A bee smoker's lid turns on a hinge beside the mouth of its fire can. This is the hinge's fixed half. The datum is the hinge's axis, a level line 61 mm from the can's vertical axis.

- The can: 0.38 mm stainless, 51 mm outside radius, plain from 10 mm below the datum downward. Above that a bead stands out 2.4 mm, highest at 5.5 mm below the datum.
- The lid's half ends in a round bar, 3.9 mm across, on the axis. Beside the bar it has a window 7.6 mm wide and 6 mm long. The lid turns 163° and is fitted last.
- From 12 mm below the datum downward, guard wires keep everything within 56 mm of the can's axis.
- The lid springs over the mouth as it shuts. On a hot can that pushes the bar towards the can with an estimated 30 N. Play at the bar should stay under 0.2 mm.
- Up to 250 °C, outdoors. 30,000 a year.

One strip of 0.91 mm stainless 304 can be both bracket and bearing. It is blanked, bent, and finally curled round the lid's bar with the lid in place, so the hinge needs no separate pin.

The tongue is 7 mm wide, 0.3 mm a side less than the window. It curls 310° and is closed round the 3.91 mm bar to an inside radius of 2.03 mm, which leaves 0.15 mm of play from side to side. At 2.1 mm the play would be 0.29 mm, over the 0.2 mm allowed. Behind it the leaf widens to 14 mm and steps out round the bead, about 0.7 mm clear.

The pad is 18 mm high and lies on the plain wall. Two ears, 10 mm long, are bent back to follow the can's curve, so there is room for two rows of three spot welds that spread the load over thin sheet.

At the pad's top edge, 30 N × 13.5 mm on a section of 14 × 0.91 mm gives about 210 MPa. Annealed 304 yields at only about 120 MPa at 250 °C, so it would take a set. The strip is therefore quarter-hard 304, which yields at about 500 MPa cold and stays well above 210 MPa hot. Its tightest bends, 1.05 mm inside, are wider than the strip is thick, which this temper takes, and the tools overbend it to allow for its greater spring-back. First samples must still be forced shut hot and checked for set.

CAD program (FreeCAD, mm):

```python
"""Barrel leaf."""

from math import atan, atan2, cos, degrees, radians, sin

import FreeCAD as App
import Part
from FreeCAD import Vector

LEAF = 0.91  # the strip's thickness; quarter-hard 304, as annealed strip would take a set when hot
BARREL_R = 51  # outside; its welded seam lies on the far side
HINGE_X, HINGE_Z = -61, 178.5
LEAF_W = 14
TONGUE_W = 7
SHOULDER = 3.5
BAR_R = 1.5
TONGUE_R = 2.485  # to the middle of the strip; 2.03 inside, for 0.15 of play on the lid's bar
KNUCKLE = 310
LEAF_SLOPE = 30
BARREL_LEAF_FOOT = 147
BARREL_LEAF_KNEE = 166
BARREL_LEAF_ARM = 9
EAR_Y, EAR_L, EAR_R = 7.5, 10, 3  # the pad straddles the can, and is spot welded in the middle and on both ears
BARREL_PAD_H = 18


def polar(length, angle):
    return Vector(length * cos(radians(angle)), length * sin(radians(angle)), 0)


def ear_angle(radius):
    """So far an ear is bent to lie on a shell of that outside radius."""
    return 2 * degrees(atan(EAR_Y / (radius + LEAF / 2)))


def bend(corner, a, b, radius):
    """Start, middle and end of an arc in a left turn from direction a to b."""
    centre = corner + polar(BAR_R / cos(radians(b - a) / 2), (a + b) / 2 + 90)
    return [centre + polar(radius, angle - 90) for angle in (a, (a + b) / 2, b)]


def strip(start, p, q, end):
    """Face of a sheet along a middle line with two left turns, at p and q."""
    a, b, c = [degrees(atan2(v.y, v.x)) % 360 for v in (p - start, q - p, end - q)]
    inner, outer = BAR_R - LEAF / 2, BAR_R + LEAF / 2
    head, tail = polar(LEAF / 2, a + 90), polar(LEAF / 2, c + 90)
    first, last = start + head, start - head

    outline = []
    point = first
    for p0, p1, p2 in (bend(p, a, b, inner), bend(q, b, c, inner)):
        outline += [Part.LineSegment(point, p0), Part.Arc(p0, p1, p2)]
        point = p2
    for corner in (end + tail, end - tail):
        outline.append(Part.LineSegment(point, corner))
        point = corner
    for p0, p1, p2 in (bend(q, b, c, outer), bend(p, a, b, outer)):
        outline += [Part.LineSegment(point, p2), Part.Arc(p2, p1, p0)]
        point = p0
    outline += [Part.LineSegment(point, last), Part.LineSegment(last, first)]
    return Part.Face(Part.Wire([curve.toShape() for curve in outline]))


def leaf_pad(radius, z, height):
    """About the hinge's axis: a pad with two ears, from z upward."""
    corner = Vector(-radius - LEAF / 2 - HINGE_X, EAR_Y, 0)
    tip = corner + polar(EAR_L, 90 - ear_angle(radius))
    face = strip(tip, corner, Vector(corner.x, -corner.y, 0), Vector(tip.x, -tip.y, 0))
    pad = face.translated(Vector(0, 0, z - HINGE_Z)).extrude(Vector(0, 0, height))
    # the short edges across the sheet, at the ears' ends
    ends = [e for e in pad.Edges if abs(e.Length - LEAF) < 1e-4]
    return pad.makeFillet(EAR_R, ends)


def barrel_leaf(curl=KNUCKLE):
    """About the hinge's axis: pad, a step round the bead, arm and tongue."""
    x, root = -BARREL_R - LEAF / 2 - HINGE_X, polar(TONGUE_R, -90 - LEAF_SLOPE)
    width = Vector(0, 0, LEAF_W)
    arm = strip(
        Vector(x, BARREL_LEAF_FOOT - HINGE_Z, 0),
        Vector(x, BARREL_LEAF_KNEE - HINGE_Z, 0),
        root + polar(BARREL_LEAF_ARM, -LEAF_SLOPE),
        root,
    ).extrude(width)

    inner, outer = TONGUE_R - LEAF / 2, TONGUE_R + LEAF / 2
    a = -90 - LEAF_SLOPE
    outline = [
        Part.Arc(polar(outer, a), polar(outer, a - curl / 2), polar(outer, a - curl)),
        Part.LineSegment(polar(outer, a - curl), polar(inner, a - curl)),
        Part.Arc(polar(inner, a - curl), polar(inner, a - curl / 2), polar(inner, a)),
        Part.LineSegment(polar(inner, a), polar(outer, a)),
    ]
    knuckle = Part.Face(Part.Wire([curve.toShape() for curve in outline])).extrude(width)

    # drawn lying down, then stood up with its width along y
    leaf = arm.fuse(knuckle).translated(Vector(0, 0, -LEAF_W / 2))
    return leaf.rotated(Vector(0, 0, 0), Vector(1, 0, 0), 90)


shoulders = [
    Part.makeBox(
        2 * LEAF_W, LEAF_W - TONGUE_W, 2 * LEAF_W,
        Vector(SHOULDER - 2 * LEAF_W, y - (LEAF_W - TONGUE_W) / 2, -LEAF_W),
    ).rotated(Vector(0, 0, 0), Vector(0, 1, 0), LEAF_SLOPE)
    for y in (LEAF_W / 2, -LEAF_W / 2)
]

result = (
    barrel_leaf()
    .cut(shoulders)
    .fuse(leaf_pad(BARREL_R, BARREL_LEAF_FOOT, BARREL_PAD_H))
    .removeSplitter()
)
Part.show(result)
```
